A compression spring drives the cord of a body-powered arm. This part closes the spring's far end and holds the adjusting knob.

Datum: the face on which the spring bears. The spring is 16 mm outside and 10.8 mm inside, and works in a 16.5 mm printed bore. The part slides along that bore each time the elbow bends past a grip, by 19 mm at most. At rest, two 2 mm pins stop it 7 mm behind the datum. They cross the bore 7.3 mm either side of the axis.

The knob is a hollow M8 × 1.25 screw with a 12 mm head, a 2 mm neck and 17 mm of thread, the last 1 mm of it chamfered. It passes between the pins, is turned by hand, and may stand up to 10 mm off the part. It must not creep loose under arm movement. The pins bear the spring's 205 N at rest; past a grip its whole force, 435 N at worst, goes through that thread. No grease, some sweat, 120 a year.

Sliding dry in a printed bore and carrying a hand-turned thread both point to acetal, turned from rod.

The body is 16.2 mm across, which leaves 0.15 mm a side in the bore, and 7 mm long, to reach the stop pins. A 0.3 mm chamfer leads it in. That length alone is short for the thread, so a 10.5 mm nose runs 6 mm on inside the spring. It centres the spring too, with 0.15 mm a side. The M8 thread is then 13 mm long without a longer case.

With the knob 10 mm out, 9 mm of thread still overlaps, of which the screw's chamfer and the groove described below take 3 mm. On the other 6 mm, with half the thread's cylinder bearing, 435 N shears the plastic at about 6 MPa.

Against creeping loose, a groove 2 mm wide and 10.5 mm across is cut inside the thread, 2 mm from the rear face. An 8 × 1.5 mm O-ring in it drags on the knob.

The part in build123d (millimetres):

```python
"""Plunger."""

from build123d import *

LEAD = 0.3  # lead-in chamfer
CASE_BORE = 16.5
PLUNGER_L, PLUNGER_NOSE, BRAKE_GROOVE = 7, (10.5, 6), (10.5, 2, 2)  # the groove's O-ring drags on the knob's thread
KNOB_THREAD = (8, 19)


def rod(d, start, end, at=(0, 0), plane=Plane.XY):
    """A cylinder along the plane's normal."""
    return plane.location * Pos(*tuple(at)[:2], min(start, end)) * Solid.make_cylinder(d / 2, abs(end - start))


def outline(points):
    """A flat face through the points."""
    face = Face(Wire.make_polygon([Vector(p) for p in points]))
    return face if face.normal_at().Z > 0 else -face


def turned(profile):
    """A piece turned about Z from (diameter, z) corners."""
    with BuildPart() as piece:
        with BuildSketch(Plane.XZ):
            add(outline([(d / 2, z) for d, z in profile]))
        revolve(axis=Axis.Z)
    return piece.part


PLUNGER = [(PLUNGER_NOSE[0] - 2 * LEAD, -PLUNGER_NOSE[1]), (PLUNGER_NOSE[0], LEAD - PLUNGER_NOSE[1]), (PLUNGER_NOSE[0], 0),
           (CASE_BORE - 3 * LEAD, 0), (CASE_BORE - LEAD, LEAD), (CASE_BORE - LEAD, PLUNGER_L)]

d, width, lip = BRAKE_GROOVE
with BuildPart() as plunger:
    add(turned([(KNOB_THREAD[0], -PLUNGER_NOSE[1]), *PLUNGER, (KNOB_THREAD[0], PLUNGER_L)]))
    add(rod(d, PLUNGER_L - lip - width, PLUNGER_L - lip), mode=Mode.SUBTRACT)

result = plunger.part
```
